- Holds and shades the camera at the top of a rover's folding mast.
- Camera: case 36 x 36 x 20 mm, 45 g. On its front, a round collar 30 mm across stands 5 mm out, and four M3 threads, 8 deep, lie at ±14 mm from the lens axis both ways.
- Mast: round aluminium tube, 16 mm outside and 13 inside. Its axis and the lens axis lie in one plane.
- With the mast upright, the camera must look 30 degrees below level.
- The camera's 3 mm lead comes up inside the tube, and enters the case in the middle of its back.
- Outdoors: sun, dust, jolts from driving. A light part is wanted, as it sits at the end of the mast.
- One a year.

The awkward feature is the 30 degree angle between tube and camera. In a milled head it would need a tilted set-up; in a nylon powder print it costs nothing, and PA12 is light. So the neck is built into the hood at 30 degrees.

The hood is 46 x 46 x 38 mm with 3 mm side walls and a 2 mm front. The 40 mm square inside takes the 36 mm case with 2 mm all round. The back is open: the camera goes in from there, and the walls reach 16 mm past its case, which keeps the sun off its sides. Its collar comes through a 30.6 mm hole, and four M3 screws hold it from the front. The walls alone can't shade the back of the case: with the mast upright it faces 30 degrees above level, and a low sun behind the camera would shine straight in. So a strip of aluminium tape, 50 mm wide, closes the back, and is peeled off when the camera has to come out. Under it the lead turns round into the case with a radius of 10 mm, which takes 11.5 mm behind the case. Walls that reached only 6 mm past the case would leave that bend standing 5.5 mm out of the hood.

The neck is 22 mm across, with a socket 16.2 mm wide and 18 mm deep. The tube is glued in and stops against a step, where the hole narrows to 11 mm. The lead passes through that hole into the hood and round to the back of the camera. With a plain wall there would be only 2.3 mm for a 3 mm lead between the case's rear edge and the rim of the hole, so the inside of that wall has a groove 5 mm wide and 2 mm deep, from the hole to the open back. That gives the lead 4 mm beside the case, and the neck backs the thinned wall there. Over the last 10 mm to the back the groove leaves 1 mm of wall, which is enough for a strip 5 mm wide between full walls.

The part in build123d (millimetres):

```python
"""Mast head. A hood for the camera, which looks along z; the mast comes from -x."""

from build123d import *

SHEET = 2
CLEAR = {3: 3.4, 4: 4.5, 5: 5.5, 6: 6.6}


def grid(xs, ys):
    return [(x, y) for x in xs for y in ys]


MAST_D = 16
CAMERA_CANT = 30  # the hinge tilts the view: level at 60 degrees, 30 down when upright, 60 down at 120
CAMERA_D = 30
CAMERA_SCREWS = grid((-14, 14), (-14, 14))
DOWN = (Align.CENTER, Align.CENTER, Align.MAX)
CUT = Mode.SUBTRACT


def at(points, z=0):
    return Locations(*[(x, y, z) for x, y in points])


def hole(d, depth):
    Cylinder(d / 2, depth, align=DOWN, mode=CUT)


HEAD, HEAD_SOCKET, MAST_TUBE_WALL = (46, 46, 38), 18, 1.5  # deep enough for the lead's bend behind the camera; tape closes the back
HEAD_NECK, HEAD_FLOOR = Pos(-HEAD[0] / 2, 0, -15) * Rot(0, CAMERA_CANT, 0), 4  # where the mast's axis meets the hood, and how far short of it the tube ends

with BuildPart() as head:
    with BuildSketch():
        RectangleRounded(*HEAD[:2], 5)
    extrude(amount=-HEAD[2])
    fillet(head.edges().group_by(Axis.Z)[-1], 2)
    with Locations(HEAD_NECK * Pos(-HEAD_FLOOR - HEAD_SOCKET, 0, 0) * Rot(0, -90, 0)):
        Cylinder(MAST_D / 2 + 3, HEAD_SOCKET + HEAD_FLOOR + 7, align=DOWN)
        hole(MAST_D + 0.2, HEAD_SOCKET)
        hole(MAST_D - 2 * MAST_TUBE_WALL - 2, HEAD_SOCKET + HEAD_FLOOR + 8)
    with BuildSketch(Plane.XY.offset(-SHEET)):
        RectangleRounded(HEAD[0] - 6, HEAD[1] - 6, 3)
    extrude(amount=-HEAD[2], mode=CUT)
    with Locations((3 - HEAD[0] / 2, 0, -15)):  # groove for the lead, 2 deep, from the neck's hole to the open back
        Box(4, 5, HEAD[2], align=DOWN, mode=CUT)
    hole(CAMERA_D + 0.6, SHEET)
    with at(CAMERA_SCREWS):
        hole(CLEAR[3], SHEET)

result = head.part
```
